Each drawer of a workshop tool cabinet needs a handle along the top of its front, so that a mechanic can open it from any position, often with oily or gloved hands. The front is a box 699 mm wide with a skin of 0.8 mm; the shallowest is 78 mm high. Four thread-forming screws of 4.2 x 9.5 mm come through the skin from behind, 100 and 300 mm either side of the middle and 17 mm below the upper edge, and nothing of them may show. A tug of 200 N can come at any point. The ends must not be sharp and will be closed with soft push-in caps. The handles are wiped with solvents. With four drawers in a cabinet, the yearly number is 8,000.

A handle of one section over nearly the whole width calls for an extrusion: aluminium 6063-T6, sawn to 680 mm, drilled and anodised against solvents and wear. That leaves 9.5 mm at each end of the front for a cap.

The section has two lobes, 19 mm high, with a rounded waist of 11 mm between them, and stands out 27 mm. Fingers hook 4 mm deep behind the outer lobe, from above or below. The corners are rounded to 3.5 mm.

Walls of 2 mm keep it light. Two hollows, parted by a web at the waist, also give the caps' plugs something to grip.

The base is thicker, 4.5 mm, so a 4.2 mm screw has more than one diameter of thread. The four pilot holes are 3.4 mm and end in the hollow, so the screws stay out of sight.

CAD program (OpenSCAD, mm):

```openscad
// Drawer pull, drawn on end: z runs along it from its middle, x stands out from
// the skin of the front, and y = 0 is the line of the screws, 17 mm below the
// front's upper edge.

$fn = 96;

PULL_OUT = 27;
PULL_H = 19;
PULL_WAIST = 8;
PULL_LAND = 8;
PULL_WALL = 2;
PULL_BASE = 4.5;
PULL_R = 3.5;
PULL_L = 680;
PULL_PITCH = 200;
PULL_PILOT = 3.4;
PULL_SCREWS = [for (i = [0:3]) PULL_PITCH * (i - 1.5)];

eps = 0.01;

// Two lobes with a waist between them for the fingers, before the corners are rounded.
module pull_lobes() {
    half = [
        [0, PULL_H / 2],
        [PULL_LAND, PULL_H / 2],
        [PULL_OUT / 2, PULL_WAIST / 2],
        [PULL_OUT - PULL_LAND, PULL_H / 2],
        [PULL_OUT, PULL_H / 2]
    ];
    polygon(concat(
        [for (p = half) [p[0], -p[1]]],
        [for (i = [len(half) - 1:-1:0]) half[i]]
    ));
}

// Rounds the inner corners at the waist first, so that the waist stays whole
// while the outer corners are rounded.
module pull_outline() {
    offset(r = PULL_R) offset(delta = -PULL_R)
        offset(r = -PULL_R) offset(delta = PULL_R)
            pull_lobes();
}

module base() {
    square([2 * PULL_BASE, PULL_H], center = true);  // the base is thick for the screws
}

module web() {
    translate([PULL_OUT / 2, 0])
        square([PULL_WALL, PULL_H], center = true);
}

module pull_hollows() {
    r = PULL_R - PULL_WALL;
    offset(r = r) offset(delta = -r)
        difference() {
            offset(delta = -PULL_WALL) pull_lobes();
            base();
            web();
        }
}

module pilots(screws) {
    for (z = screws)
        translate([-eps, 0, z])
            rotate([0, 90, 0])
                cylinder(d = PULL_PILOT, h = PULL_BASE + 1 + eps);
}

module drawer_pull(length = PULL_L, screws = PULL_SCREWS) {
    difference() {
        linear_extrude(height = length, center = true)
            difference() {
                pull_outline();
                pull_hollows();
            }
        pilots(screws);
    }
}

drawer_pull();
```
